Up to 40 trunk cables run down the rear of a 300 mm wide frame bay. This part closes the rear between the posts and gives the cables something to be tied to at any height.

Datum: the middle of the bay, x to the right seen from the front, z from mid height.
- Post lips: flat faces from x ±86 to ±106, with M5 threads at x ±96, z ±288.9 and ±866.8. The welded posts scatter by up to 0.7 mm.
- Roof and base walls end at z ±968, in the same plane as this part.
- Five cable hooks take M5 screws from behind, in pairs 80 mm apart in height. Pair centres (x, z): (44, 679), (18, 347), (−8, 15), (−34, −317), (−60, −649).
- A clamp bar takes M5 screws at x ±68, z 885.
- Cables weigh 110 N in all and hang up to 120 mm in front.
- Dry room; 1,000 a year.

A flat sheet does the whole job, so nothing is folded: 2 mm DC01, turret-punched and powder coated. It is 212 mm wide, which laps each post lip by 20 mm, and 1,934 mm high, which leaves 1 mm to the roof and base walls.

For the ties there are 23 slots of 170 × 8 mm, one every 83 mm. A tie goes through two neighbouring slots and round the bar between them, anywhere across the width. The slots end at x ±85, just short of the post lips, so that a tie can pass behind along their full length.

The hook and clamp-bar screws all fall on the bars, at least 25 mm from a slot's centre line, where the sheet is whole.

The eight holes to the posts are 6.6 mm for M5 screws. That gives 0.8 mm each way and takes up the scatter of the welded bay. The others are 5.5 mm.

The part in CadQuery (millimetres):

```python
"""Trunk panel. Rear panel of the trunk bay; the bars between its slots take cable ties."""

import cadquery as cq

NARROW = 300
HEIGHT = 2000
THICK = 2
M5_CLEAR, M6_CLEAR = 5.5, 6.6
RIM = 32
INSIDE = HEIGHT / 2 - RIM  # from mid height to the roof and base walls
LIP_SCREW = 54
U = 44.45
PANEL_W, PANEL_SCREW_Z = 212, [k * U for k in (-19.5, -6.5, 6.5, 19.5)]  # screws from behind, each in the middle of a U
SLAT = 83
SLATS = 23
SLOT = (170, 8)
GUIDE_SCREW = (22, 40)
GUIDES = [(22 - 26 * k, 15 + 4 * SLAT * (2 - k)) for k in range(5)]  # each cable hook's left wall (x) and mid height (z)
BAR_Z = 885
BAR_SCREW = 68
SIDES = (-1, 1)

PANEL_SEATS = [(s * (NARROW / 2 - LIP_SCREW), z) for s in SIDES for z in PANEL_SCREW_Z]
TRUNK_SEATS = ([(x + GUIDE_SCREW[0], z + s * GUIDE_SCREW[1]) for x, z in GUIDES for s in SIDES]
               + [(s * BAR_SCREW, BAR_Z) for s in SIDES])

panel = (
    cq.Workplane("XZ")
    .rect(PANEL_W, 2 * INSIDE - 2)
    .rarray(1, SLAT, 1, SLATS)
    .slot2D(*SLOT)
    .pushPoints(PANEL_SEATS)
    .circle(M6_CLEAR / 2)
    .pushPoints(TRUNK_SEATS)
    .circle(M5_CLEAR / 2)
    .extrude(-THICK)
)

result = panel
```
